An outrigger for an underwater vehicle: it holds a propeller unit at its outer end and a jaw's pivot on its side. Take x outward from the inner shoulder and z up. At x = 0 it meets a frame fitting 42.2 mm across, with a spigot 35.1 x 16 mm and a tongue 6.15 mm wide and 6 mm long underneath. At x = 100 mm it meets the propeller unit's shoulder, also 42.2 mm; a 35 mm spigot enters by 14 mm, and a flooded 28 mm motor fills x = 45 to 86. An M4 countersunk screw enters that spigot from below at x = 93. The pivot's 13.7 mm peg enters on the -y side at x = 57 and may reach no nearer the axis than 17.5 mm. In half of the arms a 4 mm motor cable comes in from below. The worst load is 100 N upward at x = 182. Fifty a year are needed.

Both shoulders are 42.2 mm across, which is 1 1/4 inch PVC pipe, so a sawn length with 3.6 mm wall does the job and bonds well.

Pipe of this size varies in the bore, so each end is bored to 35.4 mm, 16.5 mm deep. Only the inner end gets a notch, 6.35 mm wide and 7 mm long; at the outer end the screw sets the angle. The notch also locates the drilling jig, which puts the 14 mm peg hole on the correct side.

An 8 mm hole underneath at x = 28 lies between the inner spigot and the motor. It takes the cable where there is one, and drains the room in every arm. The screw's countersink is cut deep enough to put the head 0.5 mm below the pipe's crown.

The 100 N load gives 18 N m at the root, about 5 MPa. At the drain hole 15 N m gives 4 MPa in the whole pipe, but the hole lies on the stretched side and its edge sees about three times that, 12 MPa. PVC yields at about 45 MPa, so the arm holds.

The part in CadQuery (millimetres):

```python
"""Mirrored arm pipe."""

import cadquery as cq

PIPE_D, PIPE_WALL = 42.2, 3.6  # 1 1/4 inch schedule 40 pipe
PIPE_BORE = PIPE_D - 2 * PIPE_WALL
RAIL_X = 80
STUB = 23  # from a fitting's centre to its shoulder
PIPE_SEAT, PIPE_SEAT_L = 35.4, 16.5  # bored in both ends, for this pipe is sold with any bore from 34 to 35
NOTCH_W = 6.35
NOTCH_L = 7
ARM_HOLE = 8
LIFT_X = 248
CAP_IN = -45
LEG_SCREW = -52
ARM_L = LIFT_X + CAP_IN - RAIL_X - STUB
DRAIN_AT = 28
PIVOT_X = 160
PEG_D = 14
CLEAR = {2: 2.4, 3: 3.4, 4: 4.5, 5: 5.5, 10: 10.2}
SINK = {3: 6.72, 4: 8.96}  # ISO 10642 heads
SINK_BELOW = 0.5  # of a countersunk head under a pipe's crown


def pipe(length, lead_in=0.5):
    """A pipe along x, with a seat for a spigot in each end."""
    outer, bore, seat = PIPE_D / 2, PIPE_BORE / 2, PIPE_SEAT / 2
    return (
        cq.Workplane("XY")
        .polyline([
            (0, outer),
            (0, seat + lead_in),
            (lead_in, seat),
            (PIPE_SEAT_L, seat),
            (PIPE_SEAT_L, bore),
            (length - PIPE_SEAT_L, bore),
            (length - PIPE_SEAT_L, seat),
            (length - lead_in, seat),
            (length, seat + lead_in),
            (length, outer),
        ])
        .close()
        .revolve(360, (0, 0, 0), (1, 0, 0))
    )


def notch(width, length):
    """The notch for a fitting's round-nosed tongue, under the pipe's near end."""
    return (
        cq.Workplane("XY", origin=(0, 0, -PIPE_D / 2))
        .moveTo(0, -width / 2)
        .lineTo(length - width / 2, -width / 2)
        .threePointArc((length, 0), (length - width / 2, width / 2))
        .lineTo(0, width / 2)
        .close()
        .extrude(PIPE_WALL + 1)
    )


ARM_PEG, ARM_SCREW = PIVOT_X - RAIL_X - STUB, ARM_L + LEG_SCREW - CAP_IN

side = cq.Workplane("XZ", origin=(0, -PIPE_D / 2, 0))
underside = cq.Workplane(cq.Plane(origin=(0, 0, -PIPE_D / 2), xDir=(1, 0, 0), normal=(0, 0, -1)))

arm = (
    pipe(ARM_L)
    .cut(notch(NOTCH_W, NOTCH_L))
    .copyWorkplane(side)
    .pushPoints([(ARM_PEG, 0)])
    .hole(PEG_D, PIPE_D / 2)
    # The countersunk hole of the screw that holds a thruster.
    .copyWorkplane(underside)
    .pushPoints([(ARM_SCREW, 0)])
    .cskHole(CLEAR[4], SINK[4] + 2 * SINK_BELOW, 90, PIPE_WALL + 1)
    .copyWorkplane(underside)
    .pushPoints([(DRAIN_AT, 0)])
    .hole(ARM_HOLE, PIPE_D / 2)
)

result = arm
```
